Design the driven shaft of a robot vacuum's brush roller: a toothed belt turns it, and it turns the roller. 30,000 a year.

Positions run outward along the axis from the outer face of a bronze bush, 8 mm bore, which lies from -8 to 0. Up to 5.9 mm the shaft passes a hole of 9.8 mm. The belt, 2 mm pitch with round teeth, 55 teeth, 6 mm wide, runs from 11.6 to 17.6 mm; its other pulley has 16 teeth, 31.69 mm away. A cover's inner face is at 18.6 mm, with a 5.2 mm hole through to 22.2 mm. The gearcase's wall curves round the pulley at a radius of 10.5 mm.

Inward, the roller has a 6.1 mm square socket that bears from -14.2 to -17.2 mm, behind a flared mouth. Owners swing the roller in at a slant, so engagement must stay short. Rated torque is 0.055 N m, peak 0.25 N m, at about 1,140 rpm. Expect fine dust.

Belt length and centre distance give 30 teeth. I make pulley, journal and drive square as one acetal moulding: nothing can slip between them, and acetal runs well in bronze.

The journal is 7.8 mm, which leaves 0.2 mm of play for moulding tolerance. A shoulder takes thrust on the bush's outer face. Beyond the belt a 5 mm spigot runs in the cover's hole, so belt pull doesn't hang on the bush alone. At peak that pull is 0.25 / 0.0095 = 26 N.

One flange, 20.4 mm across, stands just above the belt's back on the inner side. The cover guards the other side, so the pulley can leave its mould. The flange has a flat for the gate.

The square tapers from 6.0 to 5.85 mm and ends level with the socket's bearing length. Its corners are trimmed to a 7.7 mm circle. Peak torque puts about 6.5 MPa of shear in it. Bores from both ends and a ring-shaped recess in the pulley even out the walls.

The model, in CadQuery:

```python
"""Roller pulley. z runs outward; z = 0 lies 4.3 mm outward of the bush's outer face."""

import math
import cadquery as cq

JOURNAL = 7.8
ROLLER_SQUARE, ROLLER_TIP = 5.9, -21.5
DRIVE_DEEP = 14.3
PULLEYS = (30, 16)


def rod(d, z0, z1, draft=0):
    """A round rod of diameter d at z0, drawn to z1; its side leans in by the draft."""
    return cq.Workplane("XY", origin=(0, 0, z0)).circle(d / 2).extrude(z1 - z0, taper=draft)


def pulley(count, z0, z1):
    """GT2 pulley, 2 mm pitch, with a groove on +x."""
    r = count / math.pi - 0.26
    groove = (
        cq.Workplane("XY")
        .polyline([(0.2, -0.8), (0.2, 0.8), (-0.8, 0.5), (-0.8, -0.5)])
        .close()
        .extrude(z1 - z0)
        .edges("|Z and <X")
        .fillet(0.4)
        .val()
    )
    grooves = (
        cq.Workplane("XY", origin=(0, 0, z0))
        .polarArray(r, 0, 360, count)
        .eachpoint(lambda loc: groove.moved(loc))
    )
    return rod(2 * r, z0, z1).cut(grooves)


# the flange has a flat for the gate
flange = rod(20.4, 5.8, 7).intersect(
    cq.Workplane("XY", origin=(0, 0, 5.8)).center(-0.6, 0).rect(20.8, 22).extrude(1.2)
)

square = (
    cq.Workplane("XY", origin=(0, 0, -13))
    .rect(ROLLER_SQUARE + 0.1, ROLLER_SQUARE + 0.1)
    .extrude(ROLLER_TIP + 13, taper=0.5)
    .intersect(rod(JOURNAL - 0.1, -13, ROLLER_TIP, 0.5))
    .faces("<Z")
    .edges()
    .chamfer(0.3)
)

# ring-shaped pocket in the pulley's outer face, with 1 degree of draft
lean = (DRIVE_DEEP - 8) * math.tan(math.radians(1))
recess = (
    cq.Workplane("XZ")
    .polyline([(3.5, DRIVE_DEEP), (7, DRIVE_DEEP), (7 - lean, 8), (3.5 + lean, 8)])
    .close()
    .revolve(360, (0, 0, 0), (0, 1, 0))
)

shaft = (
    pulley(PULLEYS[0], 7, DRIVE_DEEP - 0.2)
    .union(flange)
    .union(rod(9.4, 5.8, -4.1, 0.8))
    .union(rod(JOURNAL, -4.1, -12.1))
    .union(rod(JOURNAL, -12.1, -13, 2))
    .union(square)
    .cut(recess)
    .union(rod(5, DRIVE_DEEP - 0.2, DRIVE_DEEP + 3.6))
    .cut(rod(3.1, DRIVE_DEEP + 3.6, -6.5, 0.7))
    .cut(rod(2.4, ROLLER_TIP, -8.2, 0.7))
)

result = shaft
```
